Six flat coils must become one stiff block that moves between two rows of magnets.

- Coils: 82 x 39 x 9.5 mm, side by side at 40 mm pitch, six in a row. Their wires end on a circuit board whose face stands 1.5 mm beyond one end of the coils. A thermistor sits on that board.
- An aluminium bar, 246 mm long, holds the block along the board's edge. Its two lips reach 7 mm over the block's faces. It takes the thrust, 96 N, and the heat, 22 W.
- The magnets leave a gap of 12 mm. At least 0.5 mm must stay free on each side.
- A steel wall stands 2.15 mm beyond the coils' other end.
- Supply: 80 V. The windings must be insulated from the magnets and the bar.
- No voids: trapped air would block the heat.

Epoxy poured round the coils does all the jobs at once: it insulates, carries heat and glues coils, board and bar together. The pour is made in a mould under vacuum, with the bar at the bottom, so that air leaves the windings.

The block is 10.5 mm thick. That puts 0.5 mm of resin over each coil face and leaves 0.75 mm to each magnet row. Thicker resin would only eat clearance. The coils' thin wires can't hold them upright in the mould, and a coil that leaned on a lip or the mould's wall would have no resin there. So glass cloth is laid on both faces of the coils before the pour, in under the lips too: it keeps them centred, and the resin soaks through it.

Lengthwise the coils span 5 x 40 + 39 = 239 mm. The block matches the bar at 246 mm, which covers the outer coils by 3.5 mm. At the far end it reaches 1 mm past the coils and stops 1.15 mm short of the steel wall.

At the root it fills the 1.5 mm up to the board, round the wires and the thermistor. The bar's lips overlap it by 7 mm on both faces: 2 x 7 x 246 = 3,440 mm² of bond for 96 N, or 0.03 MPa.

The model, in CadQuery:

```python
"""Potting."""

import cadquery as cq

POLE = 30
COIL_L, COIL_W, COIL_T, COIL_BUILD, COIL_EYE_R = 82, 39, 9.5, 14, 3
COIL_Y = [(k - 2.5) * 4 * POLE / 3 for k in range(6)]  # U V W U V W, three coils to four poles
LEAD_PITCH = 10
WIRE = 0.63
FORCER_L, FORCER_T, FORCER_ROOT, FORCER_TIP = 246, 10.5, -42.5, 42  # 0.75 clear of each magnet row
BOARD_T = 1.6
NTC_Y = 8
NTC = (2, 1.25, 0.9)


def make_coil():
    eye = (
        cq.Workplane("XY")
        .box(COIL_L - 2 * COIL_BUILD, COIL_W - 2 * COIL_BUILD, COIL_T)
        .edges("|Z")
        .fillet(COIL_EYE_R)
    )
    leads = (  # start and finish leads
        cq.Workplane("YZ", origin=(FORCER_ROOT - BOARD_T, 0, 0))
        .rarray(LEAD_PITCH, 1, 2, 1)
        .circle(WIRE / 2)
        .extrude(COIL_BUILD)
    )
    return (
        cq.Workplane("XY")
        .box(COIL_L, COIL_W, COIL_T)
        .edges("|Z")
        .fillet(COIL_EYE_R + COIL_BUILD)
        .cut(eye)
        .union(leads)
    )


coil = make_coil()
potting = cq.Workplane("XY", origin=((FORCER_ROOT + FORCER_TIP) / 2, 0, 0)).box(
    FORCER_TIP - FORCER_ROOT, FORCER_L, FORCER_T
)
for y in COIL_Y:
    potting = potting.cut(coil.translate((0, y, 0)))
potting = potting.cut(
    cq.Workplane("YZ", origin=(FORCER_ROOT, NTC_Y, 0)).box(*NTC, centered=(True, True, False))
)

result = potting
```
